The raised end of a chip conveyor stands on two legs with swivel castors, so that it can be rolled out for cleaning. You are designing the link between a leg and its castor.

The leg ends in a steel cap whose underside is 193.65 above the floor. The castor is screwed under a plate that has its upper face at 114.35. Cap and plate are mild steel, 6.35 thick, and centred on the leg's axis. Each leg carries 1.3 kN, and the wheel touches the floor 24 off the axis. Rolling adds a side push of about 100 N at the floor. The floor is often wet with coolant. Height is not adjusted here. Yearly need: 60.

The gap is 193.65 − 114.35 = 79.3, and that is the length. What remains is the diameter, which bending decides.

The wheel's offset gives 1300 × 0.024 = 31 Nm. The push at the floor adds 100 × 0.194 = 19 Nm at the cap, so 50 Nm in all. A round bar of 15.875 has a section modulus of 393 mm³, which makes 129 MPa, a little over half the yield of S235.

Round bar suits a castor that can trail in any direction, since it is equally strong all round. It is sawn square at both ends and welded to the two plates, then painted with the leg frame. No thread is needed, because the height is fixed.

CAD program (CadQuery, mm):

```python
"""Leg stem. Its lower end is z = 0, which lies 114.35 above the floor."""

import cadquery as cq

PLATE_6 = 6.35
LEG_Z = (200, 660)
STEM_D = 15.875
CASTOR_TOP = 108


def make_leg_stem():
    length = LEG_Z[0] - CASTOR_TOP - 2 * PLATE_6
    return cq.Workplane("XY").circle(STEM_D / 2).extrude(length)


result = make_leg_stem()
```
